We need the upper deck of a quadcopter's body, 1,000 a year. The battery rides on it: 30 N, and 132 N in a pull-up without a payload, when 216 N of thrust lifts a craft of 49 N, bearing on a rubber pad 26 x 63 mm centred at (0, 3). Datum is the craft's centre, x right, y to the nose.

The deck rests on eight 6 mm pillars with M3 threads, at (±14, ±38), (±16.5, 85) and (±11, -92). Two camera side plates stand below it. Each has a tab 6 mm long in y and 2.5 mm thick, centred at (±10.75, 86), which the deck must locate; the tabs rise 1.7 mm above the deck's underside. A video antenna jack with a 1/4-36 thread (6.35 mm) comes up at (0, -81). Two 6.2 mm battery leads leave to the rear between the tail pillars, close under the deck. Outdoor use, dry.

The battery sets the thickness. Taken as 132 N in the middle of the 76 mm between the central pillars, it bends a 36 mm wide, 2 mm plate to 132 x 76 / 4 / 24 = 105 MPa, with 0.7 mm of sag. That suits aluminium 6061-T6, which yields at 240 MPa, routed from sheet and anodised, and I keep that stretch free of openings.

The outline follows the pillars: 36 mm wide in general, 39 mm at the central screws, 42 mm over the nose ears and about 32 mm at the tail. It is about 197 mm long.

Slots 2.6 mm wide hold the camera tabs with 0.05 mm of play a side. The jack gets a 6.5 mm hole, and a 13 mm wide notch in the tail edge opens above the battery leads. A slot behind the nose and a tapered window ahead of the jack take out metal where the battery doesn't bear.

CAD program (build123d, mm):

```python
"""Top plate."""

import math
from build123d import *

M3_CLEAR = 3.2
TOP_T = 2
NOSE_POST, CENTRE_POST, TAIL_POST = (16.5, 85), (14, 38), (11, -92)
NOSE_Y, TAIL_Y, EAR_X, DECK_X, TAIL_X = 99, -97, 21, 18, 16
SMA_Y, SMA_HOLE = -81, 6.5  # SMA bulkhead jack, 1/4-36
CAMERA_W = 19
CHEEK_T = 2.5
CHEEK_X = (CAMERA_W + CHEEK_T) / 2
TAB_L, TAB_PLAY = 6, 0.05
UPPER_TAB = 86


def pair(*points):
    return [(side * x, y) for x, y in points for side in (1, -1)]


def four(*points):
    return [(sx * x, sy * y) for x, y in points for sx, sy in QUARTERS]


def both_sides(half):
    """The corners of a right half, followed by their mirror images."""
    return half + [(-x, y, r) for x, y, r in reversed(half) if x]


def outline(corners):
    """A face with straight sides through corners (x, y, radius)."""
    turns = []
    for k, (x, y, r) in enumerate(corners):
        at = Vector(x, y)
        back, on = ((Vector(*corners[j % len(corners)][:2]) - at).normalized() for j in (k - 1, k + 1))
        half = math.radians(back.get_angle(on)) / 2
        reach = r / math.tan(half)
        turns.append((at + back * reach, at + (back + on).normalized() * (r / math.sin(half) - r), at + on * reach))
    with BuildSketch() as sketch:
        with BuildLine():
            for k, (start, middle, end) in enumerate(turns):
                Line(turns[k - 1][2], start)
                if corners[k][2]:
                    ThreePointArc(start, middle, end)
        make_face()
    return sketch.sketch


QUARTERS = [(1, -1), (1, 1), (-1, -1), (-1, 1)]  # rear right, front right, rear left, front left
END_POSTS = pair(NOSE_POST, TAIL_POST)
CENTRE_POSTS = four(CENTRE_POST)


def tab_slots(*places):
    with BuildSketch() as slots:
        with Locations(*pair(*((CHEEK_X, y) for y in places))):
            SlotCenterToCenter(TAB_L - 0.6, CHEEK_T + 2 * TAB_PLAY, rotation=90)
    return slots.sketch


half = [(0, 87, 11), (9, 93, 4), (10.5, NOSE_Y + 2, 1.2), (EAR_X, 89, 5), (EAR_X, 81, 4), (DECK_X, 77, 4),
        (DECK_X, 45, 4), (DECK_X + 1.5, 42, 4), (DECK_X + 1.5, 34, 4), (DECK_X, 31, 4),
        (DECK_X, -29, 4), (DECK_X + 1.5, -32, 4), (DECK_X + 1.5, -40, 4), (TAIL_X + 0.5, -46, 8),
        (TAIL_X - 0.5, -84, 8), (TAIL_X, -88, 8), (TAIL_X, TAIL_Y, 3.5), (6.5, TAIL_Y, 2), (6.5, -88, 4)]
window = [(0, -39.5, 4), (6.5, -45, 4), (3.2, -70, 2.5)]
with BuildPart() as plate:
    extrude(outline(both_sides(half)), TOP_T, dir=(0, 0, 1))
    extrude(outline(both_sides(window)), TOP_T, dir=(0, 0, 1), mode=Mode.SUBTRACT)
    extrude(tab_slots(UPPER_TAB), TOP_T, mode=Mode.SUBTRACT)
    with BuildSketch():
        with Locations((0, 64)):
            SlotOverall(30, 7.5, rotation=90)
    extrude(amount=TOP_T, mode=Mode.SUBTRACT)
    with Locations(*CENTRE_POSTS, *END_POSTS):
        Hole(M3_CLEAR / 2)
    with Locations((0, SMA_Y)):
        Hole(SMA_HOLE / 2)

result = plate.part
```
